Inside a mower's wheel gearbox, this piece collects the torque of the fast first row of planets and hands it to the second row ahead of it. Its plate's front face is the datum; forward is negative.

Behind the plate, three acetal planets, 7 mm wide, turn on hardened pins of 4 x 11.8, on a radius of 8.8 mm. A loose disc closes that row 0.2 mm behind the planets, and the pins mustn't touch it. Ahead, a disc with a 10 mm bore lies from -0.6 to -0.1. Beyond it, from -8.7 to -0.7, run three acetal planets of 18 teeth, module 0.55 and 20 degrees, on a radius of 9.075 mm; this piece drives them from their centre.

The ring gear around it is 27.2 mm over its tooth tips. No bearing supports the piece. Peak torque is 0.3 N m, at up to 680 rpm, in grease, to 80 °C. Yearly need: 30,000.

The driven planets fix the centre gear at 2 x 9.075 / 0.55 - 18 = 15 teeth. It is 9.35 mm over the tips and passes the disc's 10 mm bore. Plate and gear are pressed as one sintered piece, so no joint has to carry the torque.

At peak each tooth contact takes 0.3 / (3 x 0.0041) = 24 N. Against acetal, the steel teeth can stay as sintered, without hardening. They are 8.4 mm long, with a chamfer at the free end that leads them in among the planets.

The plate is 5 mm thick. The 11.8 mm pins sit flush in front and stand out 6.8 mm behind, so they end inside the 7 mm planets and miss the disc. The pin holes are reamed to 3.99 mm for a light press and countersunk on the side where the pins enter.

At 26.6 mm in diameter, the plate has 0.3 mm of room all round. It can float until its three planets share the load.

CAD program (CadQuery, mm):

```python
"""First carrier."""

import math
import cadquery as cq

LIGHT_PRESS = 0.01
BORE_CHAMFER = 0.3
MODULE, PRESSURE_ANGLE = 0.55, 20
RING_TEETH = 51
FIRST_PLANET_TEETH = 19
SUN_TEETH = 15
SECOND_FACE = 8
STEEL_BACKLASH = 0.03
ROOT_FILLET = 0.3 * MODULE
TOOTH_LEAD_W, TOOTH_LEAD_H, TOOTH_LAND = 0.6, 0.35, 0.15  # the chamfer on the teeth's ends, and the flat in which it ends
PLANETS = 3
FIRST_ORBIT = MODULE * (RING_TEETH - FIRST_PLANET_TEETH) / 2
PLANET_PIN_D = 4
PIN_SEAT_D = PLANET_PIN_D - LIGHT_PRESS
SUN_CARRIER_D = 26.6
FIRST_CARRIER_T = 5
SUN_OVER = 0.4  # a sun is this much longer than its planets


def polar(radius, angle):
    return radius * math.cos(math.radians(angle)), radius * math.sin(math.radians(angle))


def tooth_points(teeth, tip_r, root_r, thinning):
    """One flank from root to tip as (radius, half angle): the root, then start, middle and end of the involute."""
    pitch_r = MODULE * teeth / 2
    base_r = pitch_r * math.cos(math.radians(PRESSURE_ANGLE))
    involute = lambda r: math.tan(roll := math.acos(min(base_r / r, 1))) - roll
    thickness = MODULE * math.pi / 2 - thinning
    start = max(base_r, root_r)
    return [(r, math.degrees(thickness / 2 / pitch_r + involute(pitch_r) - involute(r))) for r in (root_r, start, (start + tip_r) / 2, tip_r)]


def gear(teeth, thinning, length, turn=0):
    """A spur gear, with a tooth at the angle turn."""
    tip_r, root_r = tip_radius(teeth), MODULE * (teeth / 2 - 1.25)
    root, start, mid, tip = tooth_points(teeth, tip_r, root_r, thinning)
    pitch = 360 / teeth
    outline = cq.Workplane("XY").moveTo(*polar(root_r, turn - root[1]))
    for middle in (turn + k * pitch for k in range(teeth)):
        low = [polar(r, middle - a) for r, a in (start, mid, tip)]
        high = [polar(r, middle + a) for r, a in (start, mid, tip)]
        outline = (
            outline.lineTo(*low[0])
            .threePointArc(low[1], low[2])
            .threePointArc(polar(tip_r, middle), high[2])
            .threePointArc(high[1], high[0])
            .lineTo(*polar(root_r, middle + root[1]))
            .threePointArc(polar(root_r, middle + pitch / 2), polar(root_r, middle + pitch - root[1]))
        )
    return (
        outline.close()
        .extrude(length)
        .edges("|Z")
        .filter(lambda e: math.isclose(math.hypot(e.Center().x, e.Center().y), root_r, abs_tol=1e-5))
        .fillet(ROOT_FILLET)
    )


def tooth_lead(tip_r, z, inward):
    """The ring that chamfers the teeth at the end face z; inward is +1 if the gear lies above that face."""
    land, depth = tip_r - TOOTH_LAND, z + inward * TOOTH_LEAD_H
    return (
        cq.Workplane("XZ")
        .polyline([(land - TOOTH_LEAD_W, z), (land, depth), (tip_r + 1, depth), (tip_r + 1, z)])
        .close()
        .revolve(360, (0, 0), (0, 1))
    )


def tip_radius(teeth):
    return MODULE * (teeth / 2 + 1)


def make_carrier_plate(diameter, thickness, orbit):
    return (
        cq.Workplane("XY")
        .circle(diameter / 2)
        .extrude(thickness)
        .faces(">Z")
        .workplane()
        .polarArray(orbit, 0, 360, PLANETS)
        .cskHole(PIN_SEAT_D, PIN_SEAT_D + 2 * BORE_CHAMFER, 90)
    )


thickness = FIRST_CARRIER_T
orbit = FIRST_ORBIT
sun_l = SECOND_FACE + SUN_OVER

sun = gear(SUN_TEETH, STEEL_BACKLASH, -sun_l, turn=180 / SUN_TEETH)
sun = sun.cut(tooth_lead(tip_radius(SUN_TEETH), -sun_l, 1))

result = make_carrier_plate(SUN_CARRIER_D, thickness, orbit).union(sun)
```
